Above a ball launcher's throwing head, a slowly turning disc drops balls through a hole into a chute. This part holds the disc's gearmotor, the chute and the floor of the ball well, and reaches forward from the rear frame.

Datum: the disc's axis, Z = 0 at the gearmotor's mounting face; X right, Y rear.

- Frame: top edge at Z 0, Y 162 to 164. Side faces at X ±92, with M4 threads at Y 133, Z -12 and -72.
- Gearmotor, below: 14 mm pilot; M4 at X ±14, Y 12 and -28.
- Balls pass at X -22, Y 67.5, 78 mm clear.
- Chute, below: M4 at X -73 and 29, Y 75.5.
- Ball sensor, below: M3 at X 49, Y 27.3 and 52.7.
- Cable ties, pushed in from below: 4.8 mm holes at X 48 and 79, Y 94, and at X 66, Y 66 and -78.
- Well, above: four M4 screws at 86 mm radius, at 23°, 157°, 235° and 305°.
- Load: 80 N down at the axis, 5 N m about it.
- 4,000 needed yearly.

The load hangs 133 mm ahead of the frame's screws, a moment of 80 x 0.133 = 10.6 N m. A flat sheet would sag, so a 2 mm DC01 plate gets a flange down each side, outside the frame's faces.

The flanges reach 20 mm below the plate's underside along most of their length. Towards the frame each deepens into a gusset that takes in both screws. With those 60 mm apart, each screw carries about 90 N. Where the gusset starts, 72 mm behind the axis, the two flanges alone would see about 27 MPa.

The plate also lies on the frame's top edge, which sets its height while the screws go in. It is laser cut, bent twice and powder coated.

The flanges stand 184.6 mm apart inside. At 184 mm, the frame's own width, the coated plate would be too tight, since four coats of about 0.07 mm take 0.28 mm. The other 0.32 mm is for the tolerance of the bends, and the screws draw the flanges in over what is left of it. The four holes for the frame's M4 screws are 4.5 mm, about 4.36 mm once coated. Holes of 4.2 mm would narrow to about 4.06 mm, which leaves nothing for the tolerance of the bends.

Pressed-in M4 nuts take the well's screws, because nobody can hold a nut under there once the well is on. The ball hole is 78 mm and the motor's pilot hole 14.3 mm.

The part in FreeCAD (millimetres):

```python
"""Feeder plate. It lies on the rear frame's top edge, and a gusset on each flange carries the overhang."""

import math
import FreeCAD as App
import Part
from FreeCAD import Vector

BALL_X = -22
FEED_Y = 2
POCKET_R = 71
DROP = (BALL_X, math.sqrt(POCKET_R**2 - BALL_X**2))  # from the feed axis
DROP_D = 78
WELL_SCREW_R = 86
WELL_SCREW_ANGLES = (23, 157, 235, 305)
CHUTE_EAR = (51, 8, 4)  # screw across and behind the drop hole's centre, thickness
FRAME_T = 2
REAR_Y = 166
REAR_HALF = 92
FEEDER_HALF = REAR_HALF + 0.3  # to the flanges' inside faces, with room for the powder coat on both parts
FEEDER_Z, FEEDER_FRONT, FEEDER_SCREW_Y, FEEDER_SCREW_Z = 363, -88, 135, (351, 291)
FEEDER_FLANGE, GUSSET_FRONT, GUSSET_TIP = 18, 72, 9  # the flanges' depth, where their gussets start, and the metal round the lower screws
BALL_SENSOR_AT, BALL_SENSOR_PITCH = (42, 40), 25.4
TIE_HOLE = 4.8
LOOM_TIE_AT = (48, 96)
DRIVE_TIE_AT = (79, 96)
FEED_TIES_AT = [(66, 68), (66, -76)]
CLINCH = {3: (4.2, 6.3, 1.5), 4: (5.4, 7.9, 2), 5: (6.4, 8.7, 2), 6: (8.7, 11, 4)}  # self-clinching nuts: hole, body, height
GEARMOTOR_HOLES = [(x, y) for x in (-12, 28) for y in (-14, 14)]
GEARMOTOR_PILOT = 14
FEEDER = Vector(0, FEED_Y, FEEDER_Z)
FEED_MOTOR = App.Rotation(Vector(0, 0, 1), -90)


def polar(radius, angle):
    return radius * math.cos(math.radians(angle)), radius * math.sin(math.radians(angle))


WELL_SCREWS = [Vector(*polar(WELL_SCREW_R, angle), 0) for angle in WELL_SCREW_ANGLES]
CHUTE_SCREWS = [Vector(DROP[0] + s * CHUTE_EAR[0], DROP[1] + CHUTE_EAR[1], 0) for s in (-1, 1)]
BALL_SENSOR_SCREWS = [Vector(BALL_SENSOR_AT[0] + 7, BALL_SENSOR_AT[1] + s * BALL_SENSOR_PITCH / 2, 0) for s in (-1, 1)]
FEEDER_SCREWS = [(s, Vector(s * FEEDER_HALF, FEEDER_SCREW_Y, z)) for s in (-1, 1) for z in FEEDER_SCREW_Z]

flat, rear = FEEDER_HALF - FRAME_T, REAR_Y - FEED_Y
length = rear - FEEDER_FRONT
edge, tip, screw = -FRAME_T - FEEDER_FLANGE, FEEDER_SCREW_Z[1] - GUSSET_TIP - FEEDER_Z, FEEDER_SCREW_Y - FEED_Y


def bend(side, radius, angle):
    """A point on a bend's arc, at an angle from the flange's side up to the sheet."""
    x, z = polar(radius, angle)
    return Vector(side * (flat + x), FEEDER_FRONT, z - FRAME_T)


# the sheet and its two bends, with an inside radius of one thickness
inner, outer = FRAME_T, 2 * FRAME_T
profile = [
    Part.LineSegment(bend(-1, outer, 90), bend(1, outer, 90)),
    Part.Arc(bend(1, outer, 90), bend(1, outer, 45), bend(1, outer, 0)),
    Part.LineSegment(bend(1, outer, 0), bend(1, inner, 0)),
    Part.Arc(bend(1, inner, 0), bend(1, inner, 45), bend(1, inner, 90)),
    Part.LineSegment(bend(1, inner, 90), bend(-1, inner, 90)),
    Part.Arc(bend(-1, inner, 90), bend(-1, inner, 45), bend(-1, inner, 0)),
    Part.LineSegment(bend(-1, inner, 0), bend(-1, outer, 0)),
    Part.Arc(bend(-1, outer, 0), bend(-1, outer, 45), bend(-1, outer, 90)),
]
plate = Part.Face(Part.Wire([line.toShape() for line in profile])).extrude(Vector(0, length, 0))

flanges = []
for side in (-1, 1):
    outline = [(FEEDER_FRONT, -FRAME_T), (FEEDER_FRONT, edge), (GUSSET_FRONT, edge), (screw - GUSSET_TIP, tip), (screw + GUSSET_TIP, tip),
               (rear, edge), (rear, -FRAME_T), (FEEDER_FRONT, -FRAME_T)]
    wire = Part.makePolygon([Vector(side * FEEDER_HALF, y, z) for y, z in outline])
    flange = Part.Face(wire).extrude(Vector(side * FRAME_T, 0, 0))
    corners = [e for e in flange.Edges if e.BoundBox.XLength > FRAME_T / 2 and e.BoundBox.ZMax < edge + 1]
    flanges.append(flange.makeFillet(4, corners))
plate = plate.multiFuse(flanges).removeSplitter()

holes = [
    Part.makeCylinder(GEARMOTOR_PILOT / 2 + 0.15, FRAME_T),
    Part.makeCylinder(DROP_D / 2, FRAME_T, Vector(*DROP, 0)),
]
motor_screws = [FEED_MOTOR.multVec(Vector(x, y, 0)) for x, y in GEARMOTOR_HOLES]
ties = [Vector(x, y - FEED_Y, 0) for x, y in (LOOM_TIE_AT, DRIVE_TIE_AT, *FEED_TIES_AT)]
for places, diameter in ((motor_screws + CHUTE_SCREWS, 4.5), (WELL_SCREWS, CLINCH[4][0]), (BALL_SENSOR_SCREWS, 3.4), (ties, TIE_HOLE)):
    holes += [Part.makeCylinder(diameter / 2, FRAME_T, at) for at in places]
holes += [Part.makeCylinder(2.25, FRAME_T, at - FEEDER, Vector(side, 0, 0)) for side, at in FEEDER_SCREWS]

result = plate.cut(holes).removeSplitter()
Part.show(result)
```
